- Holds a small DC motor in its housing and centres it on a planetary gear. The motor's pinion must run within 0.1 mm of the ring gear's axis.
- Datum: the motor's front face; forward is positive.
- Motor can: 20.1 mm across, 15.1 mm over two flats. Front boss 6.1 mm wide and 1.5 mm high.
- Ring gear: rear end at +0.5 mm, with a counterbore of 23.4 mm, 1.1 mm deep. Planets start at +1.7 mm.
- Housing: 25.8 mm square inside, a shoulder at -0.9 mm, screw posts in two opposite corners. Two strips, 8.2 mm wide, reach in to 9.2 mm from the axis, beside the can's flats, from -0.2 mm backward.
- Motor torque 2.35 mN m at stall; can estimated to stay under 75 °C.
- 30,000 a year.

Centring decides the shape. A round pilot, 23.35 mm across, enters the ring's counterbore by 1 mm with 0.05 mm of play. The 6.2 mm hole round the motor's boss adds 0.1 mm. Off centre, that is 0.025 + 0.05 = 0.075 mm at most, inside the 0.1 mm allowed.

Behind it a collar, 2.9 mm deep and 1.2 mm thick, grips the can with 0.03 mm of squeeze a side. Its flats stop the can from turning.

A 1.2 mm flange lies between ring and shoulder with 0.2 mm of end play, so the housing can always close. Two ears key it in the free corners, and notches 9.2 mm wide clear the strips.

The pilot's front ends at 1.5 mm, 0.2 mm short of the planets. Its edge has a 0.3 mm chamfer to find the ring.

ABS holds its size and stays firm at 75 °C. A two-plate injection mould forms everything, with the gate on the flange.

The part in CadQuery (millimetres):

```python
"""Motor plate."""

import math
import cadquery as cq

RING_GEAR = 25.6
EAR = 3.7
MOTOR = 29.8
CORNER = 10.7  # screws and ears in the corners
PLATE_Z, PLATE_THICK, PLATE_COLLAR, COLLAR_WALL = -0.8, 1.5, 3, 1.2
PLATE_PILOT, PLATE_PILOT_HIGH, PLATE_PILOT_PLAY = 23.4, 1, 0.05  # enters the ring and centres the pinion in it
PLATE_FLANGE = 1.2
CAN = 20.1
CAN_FLATS = 15.1
CAN_BOSS = 6.1
BOSS_WIDE = 8.2  # width of the housing's two strips
RING_Z = PLATE_Z + PLATE_THICK - PLATE_PILOT_HIGH  # the ring gear's rear end; it and PLATE_Z count from the housing's seam, 0.8 mm ahead of the motor's front face, where the part has its origin


def eared(z, height):
    """The outline of ring gear and motor plate: two ears key them in the corners that have no screw."""
    plane = cq.Workplane("XY", origin=(0, 0, z))
    ears = plane.slot2D(2 * math.hypot(CORNER, CORNER) + EAR, EAR, -45).extrude(height)
    return plane.circle(RING_GEAR / 2).extrude(height).union(ears)


def can_section(height, grow=0):
    flats = cq.Workplane("XY").rect(2 * CAN, CAN_FLATS + 2 * grow).extrude(height)
    return cq.Workplane("XY").circle(CAN / 2 + grow).extrude(height).intersect(flats)


# the flange, notched for the case's strips
flange = eared(RING_Z - PLATE_Z, -PLATE_FLANGE).cut(
    cq.Workplane("XY").box(BOSS_WIDE + 1, MOTOR, 4 * PLATE_FLANGE)
)
pilot = (
    cq.Workplane("XY")
    .circle((PLATE_PILOT - PLATE_PILOT_PLAY) / 2)
    .extrude(PLATE_THICK)
    .faces(">Z")
    .edges()
    .chamfer(0.3)
)
plate = (
    pilot.union(flange)
    .union(can_section(-PLATE_COLLAR + 0.1, COLLAR_WALL))
    .cut(can_section(-PLATE_COLLAR, -0.03))
    .faces(">Z")
    .workplane(origin=(0, 0, 0))
    .hole(CAN_BOSS + 0.1)
)

result = plate
```
